The supply cable runs up the outside of our borehole pump and would be crushed against the well's wall as the pump is lowered. Cover it. Radii are from the pump's axis; heights are from the bottom of the slot where the cable leaves the intake screen.

The cable is 6.5 mm thick. It leaves at 12 mm height, leaning 35 degrees outward, and its centre swings out to 46 mm radius before it settles at 43.5 mm. The slot is 8.6 mm wide and 26 mm high. No stone over 3 mm may get in there. A rubber grommet, 9 mm thick and 16 mm long, sits round the cable in the slot, half of its length outside the screen; the slot and the cover pinch it.

Behind the cable are the screen (37.8 mm radius), a ring (39 mm, from 26 to 33 mm) and the pump tube (37.5 mm, up to 441.7 mm). Four M4 screws with 9.4 mm heads enter the tube 18 degrees either side of the cable, at 50 and 428.5 mm. A rubber plug closes the top. Stay within 60 mm radius, so that the pump passes a 105 mm ring. 20,000 a year.

At 20,000 a year a pressed sheet is the cheap way to a long, stiff cover. Stainless 304, 0.8 mm thick, resists both the water and scraping along the well. The folded channel gives the thin sheet its stiffness.

The channel is 8.4 mm wide inside, nearly 1 mm clear of the cable on each side. It pinches the outer end of the 9 mm grommet by 0.3 mm a side. Its inner face lies at 50 mm radius, because the cable's outside reaches 46 + 3.25 = 49.25 mm where it swings out. At the foot the channel slopes back to the screen and closes, so the sheet covers the whole slot against stones.

The flanges follow the tube and step over the ring. They make the guard 33 mm wide, just enough for the screw heads, whose outer edges lie about 16.3 mm from the centreline. The holes are 4.5 mm.

The bends between channel and flanges have an inside radius of 1.6 mm, two thicknesses, so the sheet does not crack. The guard is 439 mm long and ends just below the tube's top.

The model, in CadQuery:

```python
"""Cable guard."""

import math

import cadquery as cq

CLEARANCE = {3: 3.4, 4: 4.5, 6: 6.6}  # ISO 273 screw holes
MOTOR_TOP = 398
BOLT_R = 29
CABLE_ANGLE = 180
RING_R = 39
RING_Z = 52
BRACKET_H = 59
LEG_R = 27
SCREEN_R = 37.3
SCREEN_T = 0.5
TUBE_R = 37.5
PITCH = 3.5
TUBE_L = 117 * PITCH
LOCK_ANGLES, LOCK_LOW, LOCK_HIGH = (0, CABLE_ANGLE - 18, CABLE_ANGLE + 18), 17, 14
GUARD_Z, GUARD_L, GUARD_T, GUARD_W = 424, 439, 0.8, 33
CHANNEL_W = 8.4
CHANNEL_R = 50
KNEE_Z = 20
TUBE_Z = MOTOR_TOP + BRACKET_H
HEAD_Z = TUBE_Z + TUBE_L


def radial(r, angle, z):
    """A place on a round wall, its z pointing outward."""
    c, s = math.cos(math.radians(angle)), math.sin(math.radians(angle))
    return cq.Plane(origin=(r * c, r * s, z), xDir=(0, 0, -1), normal=(c, s, 0))


def profile(points, corner, r, t):
    """An outline on XZ, rounded by r at the chosen corners, then grown by t."""
    wire = cq.Wire.makePolygon([cq.Vector(x, 0, z) for x, z in points], close=True)
    wire = wire.fillet2D(r, [v for v in wire.Vertices() if corner(v)])
    if t:
        wire = wire.offset2D(t, "intersection")[0]
    return cq.Workplane("XZ").newObject([wire]).toPending()


def guard_form(t):
    """All that lies under the guard's inner face (t = 0) or outer face: a saddle that steps over the bracket's ring, and the channel."""
    low, high, end = MOTOR_TOP + RING_Z - GUARD_Z, TUBE_Z - GUARD_Z, GUARD_L + 6
    foot, step = SCREEN_R + SCREEN_T + 0.4, RING_R + 0.2
    channel = (
        profile(
            [(foot - 8, -5), (CHANNEL_R, KNEE_Z), (CHANNEL_R, end), (foot - 8, end)],
            lambda v: abs(v.Z - KNEE_Z) < 0.01, 6, t,
        )
        .extrude(CHANNEL_W / 2 + t, both=True)
        .edges()
        .filter(lambda e: abs(e.Center().y) > 1 and e.Center().x > foot - 6 and e.Center().z < GUARD_L)
        .fillet(3.5 + t)
    )
    saddle = (
        profile(
            [(LEG_R, -10), (foot, -10), (foot, low - 5), (step, low), (step, high + 0.8), (TUBE_R, high + 3),
             (TUBE_R, end), (LEG_R, end)],
            lambda v: 0 < v.Z < GUARD_L, 3.5, t,
        )
        .revolve(180, (0, 0), (0, 1))
        .rotate((0, 0, 0), (0, 0, 1), -90)
    )

    def root(e):
        """Where the channel rises from the saddle."""
        c = e.Center()
        return -4 < c.z < GUARD_L and abs(c.y) < CHANNEL_W and math.hypot(c.x, c.y) < step + t + 0.01

    return saddle.union(channel).edges().filter(root).fillet(3 * GUARD_T - t)


def guard_screws():
    return [radial(TUBE_R, a - CABLE_ANGLE, z - GUARD_Z) for a in LOCK_ANGLES[1:] for z in (TUBE_Z + LOCK_LOW, HEAD_Z - LOCK_HIGH)]


guard = (
    cq.Workplane("YZ", origin=(BOLT_R, 0, 0))
    .polyline([(-9, 0), (9, 0), (GUARD_W / 2, 12), (GUARD_W / 2, GUARD_L), (-GUARD_W / 2, GUARD_L), (-GUARD_W / 2, 12)])
    .close()
    .extrude(CHANNEL_R)
    .edges("|X")
    .filter(lambda e: abs(e.Center().z - 12) < 0.01)
    .fillet(25)
    .edges("|X")
    .edges("<Z or >Z")
    .fillet(3)
    .intersect(guard_form(GUARD_T))
    .cut(guard_form(0))
)
for place in guard_screws():
    guard = guard.cut(cq.Workplane(place).circle(CLEARANCE[4] / 2).extrude(2, both=True))

result = guard
```
